A winch motor swings a few degrees to take its pinion out of mesh, and this side plate carries it on the side away from the pinion. Taking the motor's output axis as datum, seen from the pinion's side with the case (20 × 34 mm) reaching 24.5 mm up and 9.5 mm down, M2 threads 6 mm deep lie at (8, 22.5) and (−8, −7.5), the pivot at (−6, 24) and a cross bar with an M2 thread in its end at (13.5, 24); at both of the last two a sleeve of 3 mm diameter and 4 mm length is clamped against the plate's outer face. The frame's cheek leaves 3.5 mm beside the motor, the teeth push with up to 57 N, which this plate should be able to bear alone, and twelve are needed a year.

With 3.5 mm of room I use 3 mm plate, which leaves 0.5 mm to the cheek. Mild steel, because the pivot's screw holds in the plate itself: 2 mm of M2 thread in steel bears the 57 N, where the same thread in aluminium would wear as the sleeves are renewed. The outline is laser-cut; the holes are drilled in a jig, since they place the gears. Zinc plating keeps off rust.

The two motor holes are 2.2 mm with 4.5 mm countersinks on the outer face, because no screw head fits in the remaining 0.5 mm. The bar's hole is also 2.2 mm, so its screw clamps sleeve, plate and bar together.

The plate reaches 1.3 mm past the motor's sides and widens at the top to 16.7 mm from the axis, to take in the bar. A 16.6 mm opening surrounds the motor's axis, and one lower corner is rounded by 11.3 mm.

The part in build123d (millimetres):

```python
"""Left cradle plate."""

from build123d import *

MOTOR_W = 20
MOTOR_HOLES = [(8, 22.5), (-8, -7.5)]  # two of its 16 x 30 pattern
HORN_D = 16
CRADLE_T = 3
CRADLE_PIVOT, CRADLE_BAR = (-6, 24), (13.5, 24)  # from the motor's axis


def cradle_outline():
    side = MOTOR_W / 2 + 1.3
    with BuildSketch() as outline:
        Polygon((-side, -side), (side, -side), (side, 19), (CRADLE_BAR[0] + 3.2, 21.5), (CRADLE_BAR[0] + 3.2, 27.2), (-side, 27.2), align=None)
        corners = outline.vertices()
        fillet(corners.group_by(Axis.Y)[0].sort_by(Axis.X)[-1], side)
        fillet([v for v in outline.vertices() if v.Y > 27 or v.X < 0.1 - side], 3)
        Circle(HORN_D / 2 + 0.3, mode=Mode.SUBTRACT)
    return outline.sketch


side = -1

with BuildPart() as plate:
    extrude(cradle_outline(), amount=CRADLE_T, dir=(0, 0, side))
    with Locations(CRADLE_PIVOT):
        Hole(1)  # M2
    with Locations(CRADLE_BAR):
        Hole(1.1)
    with Locations(*[Pos(x, y, side * CRADLE_T) * Rot(90 - 90 * side, 0, 0) for x, y in MOTOR_HOLES]):
        CounterSinkHole(1.1, 2.25, CRADLE_T, 90)

result = plate.part
```
